Along each long edge of a field robot's wooden deck runs a rail that stiffens the deck and carries a mast upright. Researchers also want to attach equipment anywhere along it.

Stations are from the rail's rear end:
- Cross rails, 30 mm high, leave 990 mm between them.
- M6 screws come up through the deck at 45, 345, 645 and 945.
- The upright, 30 × 30 mm, stands on top at 507. Its end has a central M8 thread, 24 mm deep.
- A brace plate lies on the outer face, with M6 screws at 325 and 455, at mid height.
- The deck has a 14 mm hole under the upright.
- A 200 N forward push on the mast's top, 955 mm above the deck, is shared by two uprights.

Rain and sun. 6 rails a year.

Equipment anywhere along the rail means a continuous fixing, so I take 30 × 30 mm slotted profile in 6063-T6. It matches the cross rails' height. Slot nuts take the deck and brace screws, and none of those six places needs a hole.

The profile is sawn to 990 mm and anodised against the weather.

Only the upright needs machining. At 507 mm a 9 mm hole runs up through the rail, with a 14 mm counterbore 9 mm deep from below. That takes the screw's head past the hollow slot to the core, where it can be tightened without crushing the slot's lips. An M8 × 40 screw then has 19 mm left for the upright's thread.

The push gives each side 100 N × 955 mm = 96 Nm at the deck. One screw shouldn't carry that alone, so the brace on the outer slot shares it.

CAD program (FreeCAD, mm):

```python
"""Side rail, drawn along Z from its rear end; +Y is up, so the deck lies on the -Y side."""

import FreeCAD as App
import Part
from FreeCAD import Vector

DECK_L = 1050
BAR, SLOT_DEPTH, CORE_D = 30, 9, 6.8  # 30 x 30 profile with 8 mm slots and an M8 core
END_X = (DECK_L - BAR) / 2
GANTRY_X = 12
X, Y, Z = Vector(1, 0, 0), Vector(0, 1, 0), Vector(0, 0, 1)
CORNERS = ((-1, -1), (1, -1), (1, 1), (-1, 1))
COUNTERBORE = 14

length = DECK_L - 2 * BAR
station = END_X - BAR / 2 + GANTRY_X
h = BAR / 2

# Slotted profile
slot = [(-4.1, 0), (-4.1, 2.2), (-8.25, 2.2), (-8.25, 5), (-4.3, SLOT_DEPTH)]
slot += [(-across, depth) for across, depth in slot[::-1]]
corners = [(-h, -h)] + [(a, d - h) for a, d in slot]
corners += [(h, -h)] + [(h - d, a) for a, d in slot]
corners += [(h, h)] + [(-a, h - d) for a, d in slot]
corners += [(-h, h)] + [(d - h, -a) for a, d in slot]
points = [Vector(x, y, 0) for x, y in corners]
bar = Part.Face(Part.makePolygon(points + points[:1])).extrude(Z * length)

# Rounded outer corners
outer = [
    e for e in bar.Edges
    if abs(abs(e.CenterOfMass.x) - h) < 1e-4
    and abs(abs(e.CenterOfMass.y) - h) < 1e-4
    and abs(e.Length - length) < 1e-4
]
bar = bar.makeFillet(2, outer)

# The round voids (x, y, diameter)
voids = [(0, 0, CORE_D)] + [(a * 11.6, b * 11.6, 3.6) for a, b in CORNERS]
for x, y, d in voids:
    bar = bar.cut(Part.makeCylinder(d / 2, length, Vector(x, y, 0), Z))

# Counterbored hole, drilled from the -Y face
mouth = Vector(0, -h, station)
bar = bar.cut(Part.makeCylinder(9 / 2, BAR, mouth, Y))
bar = bar.cut(Part.makeCylinder(COUNTERBORE / 2, SLOT_DEPTH, mouth, Y))

result = bar.removeSplitter()
Part.show(result)
```
